An exoskeleton's back frame ends in a narrow upright bar just behind the wearer's backbone. Between that bar and the wearer's vest we need something that spreads the pressure.

Heights are from the level of the hip joints' flexion axes. The bar is 28 mm wide and runs from 92 to 560 mm, with a flat front face. It has M6 threads on its centre line at 210, 310 and 410 mm. The vest's back is a padded shell from 165 to 470 mm, held by screws at the same three heights, with 18 mm washers inside it. Like the machine's other screws without lock nuts, these are meant to go in with thread-locker.

When the machine leans on the wearer, or the wearer on the machine, up to about 180 N passes here. The wearer bends and twists a little against it, sweats, and may fall on it. Two a year.

The bar alone would press along a 28 mm strip over the backbone. A plate 110 mm wide and 270 high, from 180 to 450 mm, spreads the same force over about four times the width and stays within the vest's back.

Polycarbonate is tough in a fall, is not harmed by sweat, and gives slightly at the edges. At 4 mm the load is small: 180 N spread over the plate bends each 41 mm overhang with about 5 N·mm per mm of height, which is 2 MPa.

Corners of 20 mm radius keep it from digging into the padding. Three 6.6 mm holes let the vest's own screws pass into the bar, so the plate needs no fixings of its own. Liquid thread-locker can crack polycarbonate round the holes, so the vest's designer is asked for three M6x20 screws with a dry nylon patch on their threads instead. The patch grips in the bar's thread and wears with use, so the screws are renewed after about five removals, and no liquid is added when they go back in.

It is cut from flat sheet on the mill, in one clamping.

The model, in OpenSCAD:

```openscad
// Vest plate, drawn lying flat: x runs across the back, y is the height above the hip joints' flexion axes, and z = 0 is the face on the bar.

$fn = 96;

vest_screws = [210, 310, 410];  // with a dry nylon patch: liquid thread-locker can crack polycarbonate
vest_plate_t = 4;
vest_plate_w = 110;
corner_r = 20;
screw_clearance_d = 6.6;
eps = 0.01;

module rect(x0, x1, y0, y1, r) {
    translate([x0, y0])
        offset(r = r) offset(delta = -r)
            square([x1 - x0, y1 - y0]);
}

module vest_plate() {
    difference() {
        linear_extrude(vest_plate_t)
            rect(-vest_plate_w / 2, vest_plate_w / 2, vest_screws[0] - 30, vest_screws[2] + 40, corner_r);

        for (y = vest_screws)
            translate([0, y, -eps])
                cylinder(d = screw_clearance_d, h = vest_plate_t + 2 * eps);
    }
}

vest_plate();
```
